The left flank of a driverless truck, seen from in front of its nose, needs a housing over its side scanner that runs on up to the top of the body. 150 a year are made. Measure outward from the chassis side plate, a flat steel face, upward from the floor and back from the nose. The plate ends at height 747; above it sits the plastic top cover, which comes off. The scanner stands out 61 mm, lies between 201 and 281 back, and its top is at height 138. It looks out at height 56.5 and needs a slot at least 22 mm high; a steel foot with its top at 44 forms the slot's lower edge. At height 798 a cap closes the housing: it is 19 mm deep and 125 long, with R16 corners. The front cover ends at 163 back, and screw heads begin at 298. The truck's width allows 100 mm outward. People and pallets brush past, so no sharp edges.

Only the scanner needs depth, and it sits at the bottom. So the housing leans: it stands out 70 mm at its foot and 19 at the cap, about 4°. At the scanner's top the sheet's inner face is 63 mm − 61 mm = 2 mm clear of it.

It is one sheet of 2 mm DC01, laser-cut and bent twice over a round punch to an outside radius of 16 mm, which matches the cap and leaves no sharp corner. DC01 bends and welds easily, and two bends need no press tool. Because the face leans, the two flanges taper towards the top, so that their edges meet the side plate flat for welding. The plate ends at 747: the last 798 mm − 747 mm = 51 mm of the flanges stand free beside the top cover, held by the bends and the cap. The laser cuts the taper into the blank only up to height 570, where the flanges are 35 mm deep. This radius takes a die about 40 mm wide, which needs flanges of at least 40 mm / √2 = 28 mm, and at the cap they have only 19. So above 570 the blank keeps flanges of 35 mm, with 35 mm − 28 mm = 7 mm to spare on the die, and they are trimmed to the taper after bending.

The housing is 125 mm long, from 165 to 290, between cover and screw heads. It ends at height 69, which leaves a 25 mm slot over the foot. At the front a tab 34 mm wide reaches down to the foot. Left square, as the laser and the trimming leave them, the housing's lower edge, which stands out furthest, the tab's edges and the flanges' free edges above 747 could cut someone who brushes past or takes off the top cover. So they are rounded to 0.5 mm on both faces of the sheet before the housing is welded on: on the blank before bending, and by hand where the flanges are trimmed. The flanges are rounded over their whole length, and 2 mm − 2 × 0.5 mm = 1 mm of flat still meets the side plate. The tab's two corners have a radius of 2 mm, which leaves the slot 25 mm − 2 mm = 23 mm high right beside the tab. Only the edges under the cap stay square, for its weld.

CAD program (FreeCAD, mm):

```python
"""Left side member. x = 0 is the side plate's face, with outward toward -x; y = 0 lies 165 back from the nose, and z = 0 at height 69."""

import math
import FreeCAD as App
import Part
from FreeCAD import Vector

HALF_W = 296
TOP_Z1 = 800
POD_Y0, POD_Y1, POD_TOP_X, POD_FOOT_X, POD_Z0, POD_R, POD_T = 165, 290, 315, 366, 69, 16, 2
POD_LEAN = math.degrees(math.atan2(POD_FOOT_X - POD_TOP_X, TOP_Z1 - POD_Z0))
POD_TAB_X = 330
FOOT_Z0 = 24
FOOT_T = 20
EDGE_R = 0.5  # no sharp edges where people brush past


def pod_reach(z):
    """How far a side member stands out from its side plate at that height."""
    return POD_FOOT_X - HALF_W + (POD_TOP_X - POD_FOOT_X) * (z - POD_Z0) / (TOP_Z1 - POD_Z0)


def bent(t, r, width, depth):
    """The U section of a sheet, open toward -x, bent to the inside radius r."""
    c = r + t  # the bends' centres lie this far in from the outer faces

    def bend(y, radius, side):
        """The start, middle and end of a bend, from the flange to the web."""
        d = radius * math.sqrt(0.5)
        return Vector(-c, y + side * radius, 0), Vector(-c + d, y + side * d, 0), Vector(-c + radius, y, 0)

    a0, a1, a2 = bend(c, r + t, -1)
    b0, b1, b2 = bend(depth - c, r + t, 1)
    c0, c1, c2 = bend(depth - c, r, 1)
    d0, d1, d2 = bend(c, r, -1)
    edges = [
        Part.LineSegment(Vector(-width, 0, 0), a0),
        Part.Arc(a0, a1, a2),
        Part.LineSegment(a2, b2),
        Part.Arc(b2, b1, b0),
        Part.LineSegment(b0, Vector(-width, depth, 0)),
        Part.LineSegment(Vector(-width, depth, 0), Vector(-width, depth - t, 0)),
        Part.LineSegment(Vector(-width, depth - t, 0), c0),
        Part.Arc(c0, c1, c2),
        Part.LineSegment(c2, d2),
        Part.Arc(d2, d1, d0),
        Part.LineSegment(d0, Vector(-width, t, 0)),
        Part.LineSegment(Vector(-width, t, 0), Vector(-width, 0, 0)),
    ]
    return Part.Face(Part.Wire([e.toShape() for e in edges]))


def side_member():
    depth, height = POD_Y1 - POD_Y0, TOP_Z1 - POD_T - POD_Z0
    tab = POD_Z0 - FOOT_Z0 - FOOT_T
    tab_x = POD_TAB_X - HALF_W

    section = bent(POD_T, POD_R - POD_T, 90, depth)
    section.translate(Vector(0, 0, -10))
    sheet = section.extrude(Vector(0, 0, height + 30))
    lean = App.Placement(Vector(pod_reach(POD_Z0), 0, 0), App.Rotation(Vector(0, 1, 0), -POD_LEAN))
    sheet = sheet.transformed(lean.toMatrix())
    p = sheet.common(Part.makeBox(100, depth + 2, height, Vector(0, -1, 0)))
    p = p.fuse(Part.makeBox(tab_x, POD_T, tab, Vector(0, 0, -tab))).removeSplitter()

    # the tab's two corners
    corners = [e for e in p.Edges if abs(e.CenterOfMass.x - tab_x) < 1 and e.BoundBox.YLength > POD_T / 2]
    p = p.makeFillet(POD_T, corners)

    # The sheet's edges along the bottom, round the tab and up the flanges, on both faces; those under the cap stay square
    rims = [e for e in p.Edges if min(e.CenterOfMass.x, e.CenterOfMass.z) < 0.1 and e.Length > 1.2 * POD_T]
    return p.makeFillet(EDGE_R, rims)


result = side_member().mirror(Vector(0, 0, 0), Vector(1, 0, 0))
Part.show(result)
```
